- Joins a robot's forearm tube to the elbow housing and supports the rear of a rotating drive tube inside.
- Datum: the housing's front face, z = 0, forward positive. The housing has a 140 mm bore through its 14 mm wall and eight M6 threads on a 152 mm circle.
- The housing is kept under slight air overpressure. No air may leak out at the joint or into the forearm.
- Forearm tube: aluminium, 112 mm outside, 104 mm bore, drawn; it must be earthed through the joint.
- Ball bearing 68 mm outside, 12 mm wide, at z = 10 to 22, fitted from behind.
- Ahead of it a shaft seal, 68 mm outside and 8 mm wide, on a 52 mm shaft.
- A gear hub of 64 mm diameter turns behind the bearing, up to z = 7.
- Bending moment: up to 1000 N m.
- One per robot, 150 a year.

Pilot, O-ring groove and bearing seat must share one axis, so they are turned in one chucking, in 6061.

The tube is bonded over a 38 mm spigot with 0.3 mm of glue gap on the diameter. At 1000 N m the bond sees about 1,000,000 / (π × 52²) / 38 = 3 MPa. Two M4 screws cross the joint; they earth the tube and back up the glue.

The 166 mm flange is 12 mm thick and takes eight M6 screws. The most loaded one sees 4 × 1000 / (8 × 0.152) = 3.3 kN. A 12 mm pilot enters the housing. Its groove holds a 2 mm O-ring in a gap of 1.5 mm, so the ring is squeezed by a quarter.

Inside, a land of 63 mm bore separates the bearing seat, open to the rear, from the seal's seat, open to the front. Behind the bearing the bore widens to 84 mm, which clears the gear hub by 10 mm all round.

The part in build123d (millimetres):

```python
"""Forearm flange. z points forward; the housing's front face, the brief's z = 0, lies at z = 140 here."""

from math import cos, radians, sin
from typing import NamedTuple
from build123d import *

PLAY = 0.04  # the pilot is turned three times this under its bore
SEAT_6909 = 67.98
LEAD_IN = 0.5
PITCH = {3: 0.5, 4: 0.7, 5: 0.8, 6: 1, 8: 1.25, 10: 1.5, 12: 1.75, 16: 1.5, 20: 1.5, 25: 1.5, 32: 1.5}
CLEARANCE = {3: 3.4, 4: 4.5, 5: 5.5, 6: 6.6, 8: 9, 10: 11, 12: 13.5, 20: 22}
COUNTERBORE = {3: 6, 4: 8, 5: 10, 6: 11, 8: 14, 10: 18}


class Holes(NamedTuple):
    """A pattern of like holes that go down from a plane."""

    plane: Plane
    points: list
    d: float
    depth: float
    kind: str = "drill"  # drill, ream, tap, or tap through
    bore: tuple = ()  # counterbore: diameter, depth
    sink: float = 0  # countersink diameter


class Round(NamedTuple):
    """A turned piece from z = start upward: each step is a diameter and the z at which it ends."""

    start: float
    outside: list
    inside: list = []


def level(z, up=1):
    return Plane((0, 0, z), (1, 0, 0), (0, 0, up))


def polar(r, angle, centre=(0, 0)):
    return centre[0] + r * cos(radians(angle)), centre[1] + r * sin(radians(angle))


def circle_of(d, count, first=None, centre=(0, 0)):
    first = 180 / count if first is None else first
    return [polar(d / 2, first + k * 360 / count, centre) for k in range(count)]


def tapped(plane, points, m, depth, through=False):
    return Holes(plane, points, m, depth, "tap through" if through else "tap")


def clear(plane, points, m, depth, head=0, sunk=False):
    return Holes(plane, points, CLEARANCE[m], depth, bore=(COUNTERBORE[m], head) if head else (), sink=2.24 * m if sunk else 0)


def radial(r, angle, z):
    return Plane((*polar(r, angle), z), (0, 0, 1), (*polar(1, angle), 0))


ELBOW_FRONT = 140
TUBE_D, TUBE_WALL, FLANGE_D, FLANGE_T, FLANGE_CIRCLE, FLANGE_PILOT = 112, 4, 166, 12, 152, 140
NOSE_START = 946
LAP = 30
REAR_BEARING = 150


def profile(piece):
    """The half section (r, z) of a turned piece, anticlockwise, with a lead-in on each outer corner."""
    def side(steps):
        starts = [piece.start] + [z for _, z in steps]
        return [p for (d, z), z0 in zip(steps, starts) for p in ((d / 2, z0), (d / 2, z))]

    points = side(piece.outside) + side(piece.inside or [(0, piece.outside[-1][1])])[::-1]
    out = []
    for a, b, c in zip(points[-1:] + points[:-1], points, points[1:] + points[:1]):
        u, v = Vector(a) - Vector(b), Vector(c) - Vector(b)
        if b[0] and v.cross(u).Z > 0 and min(u.length, v.length) > 2.5 * LEAD_IN:
            out += [tuple(Vector(b) + w.normalized() * LEAD_IN)[:2] for w in (u, v)]
        else:
            out.append(b)
    return out


def half_section(points):
    points = profile(points) if isinstance(points, Round) else points
    return Face(Wire.make_polygon([(r, 0, z) for r, z in points]))


def drill(*patterns):
    """Cuts patterns of holes into the part that is being built."""
    tools = []
    for h in patterns:
        r = h.d / 2
        if h.bore:
            wall = [(h.bore[0] / 2, 0), (h.bore[0] / 2, -h.bore[1]), (r, -h.bore[1])]
        else:
            wall = [(h.sink / 2, 0), (r, r - h.sink / 2)] if h.sink else [(r, 0)]
        wall.append((r, -h.depth))
        if h.kind == "tap":
            wall += [(r - PITCH[h.d] / 2, -h.depth), (r - PITCH[h.d] / 2, -h.depth - 2 * PITCH[h.d])]
        tool = Solid.revolve(half_section([(0, 0), *wall, (0, wall[-1][1])]), 360, Axis.Z)
        tools += [h.plane.location * Pos(*p) * tool for p in h.points]
    add(tools, mode=Mode.SUBTRACT)


def turned(piece, *holes):
    with BuildPart() as part:
        revolve(half_section(piece), Axis.Z)
        if holes:
            drill(*holes)
    return part.part


FLANGE_SCREWS = circle_of(FLANGE_CIRCLE, 8)
TUBE_START, TUBE_BORE = ELBOW_FRONT + FLANGE_T, TUBE_D - 2 * TUBE_WALL
GLUE_GAP = 0.3  # on the diameter, in a drawn bore; the ends are bonded on a mandrel that lines up their bearing seats


def lap_screws(d, *heights):
    """Two screws across each bonded lap, which earth the tube and back up the bond"""
    return [radial(d / 2, angle, z) for z in heights for angle in (180, 270)]


def lap_threads(planes, wall, through=True):
    return [tapped(plane.offset(-wall), [(0, 0)], 4, 7, through) for plane in planes]


TUBE_SCREWS = lap_screws(TUBE_D, TUBE_START + 29), lap_screws(TUBE_D, NOSE_START - LAP / 2)
FLANGE_BACK = ELBOW_FRONT - 12
REAR_BEARING_END = REAR_BEARING + 12
TUBE_SEAL, TUBE_SEAL_SEAT = (52, 68, 8), REAR_BEARING_END + 5  # DIN 3760: the pressurised room ends here
O_RING, O_RING_AT = (137, 2), ELBOW_FRONT - 4.5  # bore and cord: squeezed by a quarter
FLANGE = Round(FLANGE_BACK, [(FLANGE_PILOT - 3 * PLAY, O_RING_AT - 1.5), (O_RING[0], O_RING_AT + 1.5), (FLANGE_PILOT - 3 * PLAY, ELBOW_FRONT), (FLANGE_D, TUBE_START), (TUBE_BORE - GLUE_GAP, TUBE_START + 38)],
               [(84, REAR_BEARING), (SEAT_6909, REAR_BEARING_END), (63, TUBE_SEAL_SEAT), (TUBE_SEAL[1], TUBE_SEAL_SEAT + TUBE_SEAL[2] + 1), (92, TUBE_START + 38)])
FLANGE_HOLES = [clear(level(TUBE_START), FLANGE_SCREWS, 6, FLANGE_T), *lap_threads(TUBE_SCREWS[0], TUBE_WALL)]

result = turned(FLANGE, *FLANGE_HOLES)
```
